Please draw the hand of a toy robot: an open gripper, for looks only, that lifts nothing. The same piece goes on both arms.

Put the datum at the middle of the wrist's outer face, x pointing out. The wrist wall is 0.25 mm thick and has an opening 4.7 mm wide and 2.05 mm thick. Behind it the forearm is hollow, 8.9 mm square and at least 10 mm deep. The arm is made in two halves that close on the opening's mid-plane, so the hand can be laid in before they meet. It must not pull out or turn afterwards.

Children will poke with it, so it needs blunt ends. The colour is pale yellow, and it should need no paint. Yearly need: 32,000.

Since it only has to look right and feel blunt, I mould it in ABS coloured through, 2 mm thick. It is flat and symmetrical about its mid-plane, so one shape suits both arms.

A root 6 mm wide lies inside the forearm, behind the 4.7 mm opening, and can't come out once the halves are closed. The neck through the wall is 4.6 mm wide, and a 5.6 mm shoulder outside stops the claw from sliding in. The flat neck in its flat opening keeps it from turning.

Outside, the jaw is shaped like an open spanner and reaches 14.3 mm from the wrist. Its prongs end in arcs, and the long edges outside the wrist are rounded by 0.4 mm. One prong has a small round boss, 2.8 mm thick. The gate goes on the root, where the arm hides its mark.

The model, in CadQuery:

```python
"""Claw."""

import cadquery as cq

TIN = 0.25
CLAW_T, CLAW_NECK, CLAW_ROUND = 2, 4.6, 0.4


def claw_outline():
    """An open spanner jaw, with a neck and a root that the wrist closes on; x out of the wrist."""
    neck, root, wall = CLAW_NECK / 2, 3, -TIN - 0.1
    return (
        cq.Workplane("XY")
        .polyline([(1.3, neck + 0.5), (0.1, neck + 0.5), (0.1, neck), (wall, neck), (wall, root), (-4, root), (-4, -root), (wall, -root), (wall, -neck), (0.1, -neck), (0.1, -neck - 0.5), (1.3, -neck - 0.5)])
        .spline([(2.9, -4.7), (5.3, -6.6), (9, -8.1), (12.2, -9.2)], includeCurrent=True)
        .threePointArc((13.8, -8.3), (13.4, -6.7))
        .spline([(10.9, -5.1), (8.1, -3.9), (6.4, -1.6), (7.6, 1.1), (10.4, 1.1), (12.1, -0.9), (12.8, -2.2)], includeCurrent=True)
        .threePointArc((13.8, -2.4), (14.3, -1.5))
        .spline([(13.2, 1.9), (9.5, 4.4), (5.2, 4.4), (1.3, neck + 0.5)], includeCurrent=True)
        .close()
    )


claw = (
    claw_outline()
    .extrude(CLAW_T / 2, both=True)
    .faces("|Z")
    .edges()
    .filter(lambda e: e.BoundingBox().xmin > 0.05 and e.Length() > 1)
    .fillet(CLAW_ROUND)
)
claw = claw.union(cq.Workplane("XY", origin=(12.4, -7.8, 0)).cylinder(CLAW_T + 0.8, 1))

result = claw
```
